Six of these close the sides of a drone's body, between its arms. They keep out grass and fingers and carry no flight load.

Each stands upright between two plates whose inner faces are 44 mm apart. The lower plate is 3 mm thick, the upper 2 mm. Taking the middle of the wall as datum, both plates have two slots centred 32 mm to either side, 1.7 mm wide and straight for 29.2 mm. A round spacer stands about 1 mm behind the wall's middle. The mounts of the neighbouring arms leave 141 mm of length.

Nothing may stand proud of the plates. The body is assembled from below upwards, and the upper plate goes on after the walls. Used outdoors near a 44 V circuit. 1,200 a year.

The plates trap this wall, so it needs no screws, only tabs. I rout it from 1.5 mm phenolic laminate, which leaves 0.2 mm of play in the slots and insulates near the circuit.

The body of the wall is 139 × 44 mm. That fills the height exactly and leaves 1 mm at each end before the arm mounts. Four tabs, 29 mm long, make it 48 mm high overall. They end flush with the upper plate's outside and 1 mm short of the lower plate's, so nothing stands proud, and the wall fits either way up.

A round cutter can't leave a sharp inside corner, and a rounded one would hold the wall off the plate. So each tab has a 2 mm round relief on both sides of its root. With those, the long edges sit flat on the plates.

The part in CadQuery (millimetres):

```python
"""Side wall."""

import cadquery as cq

PLATE_T, BODY_GAP = 2, 44
WALL_T = 1.5
WALL_L = 139
TAB_AT = 32
TAB_L = 29
TAB_RELIEF = 2

relief_at = (TAB_L + TAB_RELIEF) / 2
reliefs = [
    (tab * TAB_AT + side * relief_at, edge * BODY_GAP / 2)
    for tab in (-1, 1)
    for side in (-1, 1)
    for edge in (-1, 1)
]

wall = (
    cq.Workplane("XY")
    .rect(WALL_L, BODY_GAP)
    .extrude(WALL_T)
    .pushPoints(reliefs)
    .circle(TAB_RELIEF / 2)
    .extrude(WALL_T, combine="cut")  # reliefs at the tabs' roots
    .rarray(2 * TAB_AT, BODY_GAP + PLATE_T, 2, 2)
    .rect(TAB_L, PLATE_T)
    .extrude(WALL_T)
)

result = wall
```
